Design the head of a turning mast, the face to which the fork of a balanced lifting arm is bolted. Below it is the mast, a steel tube of 194 mm outside and 4 mm wall. On top sits the fork's round base, 250 mm across and 14 mm thick, with clearance holes for six M10 screws every 60 degrees on a 220 mm circle, and 8.3 mm holes for two 8 mm dowels on the same circle, each midway between two screws. With the arm resting on its stop, the joint carries 2.2 kN m of bending; the slew brake can twist it with 270 N m. The screws can only be put in from above. Indoor use, 120 a year.

Screws that go in from above need threads here, as no nut is held below. A ring laser-cut from S235 does this and welds readily to the tube. It is 14 mm thick, which gives the M10 threads 1.4 diameters. The hardest-pulled screw sees 4 x 2,200 / (6 x 0.22) = 6.7 kN.

The outside matches the fork's base at 250 mm. That leaves a 28 mm rim outside the tube for weld and threads. The 150 mm bore takes out nearly 2 kg of plate that lies inside the tube wall and carries little.

Welding pulls the ring out of flat, so it is faced afterwards, then tapped and reamed in a jig. The dowel holes are 7.98 mm and grip the pins. If the screwed joint slips under a twist, the dowels stop it within the play of the fork's holes.

CAD program (build123d, mm):

```python
"""Mast flange."""

import math
from build123d import *

PLATE_T = 14
HEAD_D, HEAD_PCD, HEAD_BORE = 250, 220, 150
DOWEL_TIGHT = 7.98


def polar(r, *angles):
    return [(r * math.cos(math.radians(a)), r * math.sin(math.radians(a))) for a in angles]


def circle_of(pcd, count, start=0):
    return polar(pcd / 2, *[start + 360 * k / count for k in range(count)])


FORK_BOLTS = circle_of(HEAD_PCD, 6)
FORK_DOWELS = circle_of(HEAD_PCD, 2, 90)
UP, DOWN = (Align.CENTER, Align.CENTER, Align.MIN), (Align.CENTER, Align.CENTER, Align.MAX)


def holes(points, d, plane=Plane.XY, depth=None):
    """Plain holes, right through or so deep under the plane."""
    with Locations(*[plane.location * Pos(*p) for p in points]):
        Cylinder(d / 2, depth or 600, align=DOWN if depth else Align.CENTER, mode=Mode.SUBTRACT)


def tube(d, wall, length):
    Cylinder(d / 2, length, align=UP)
    Cylinder(d / 2 - wall, length, align=UP, mode=Mode.SUBTRACT)


with BuildPart() as flange:
    tube(HEAD_D, (HEAD_D - HEAD_BORE) / 2, PLATE_T)
    holes(FORK_BOLTS, 10)
    holes(FORK_DOWELS, DOWEL_TIGHT)

result = flange.part
```
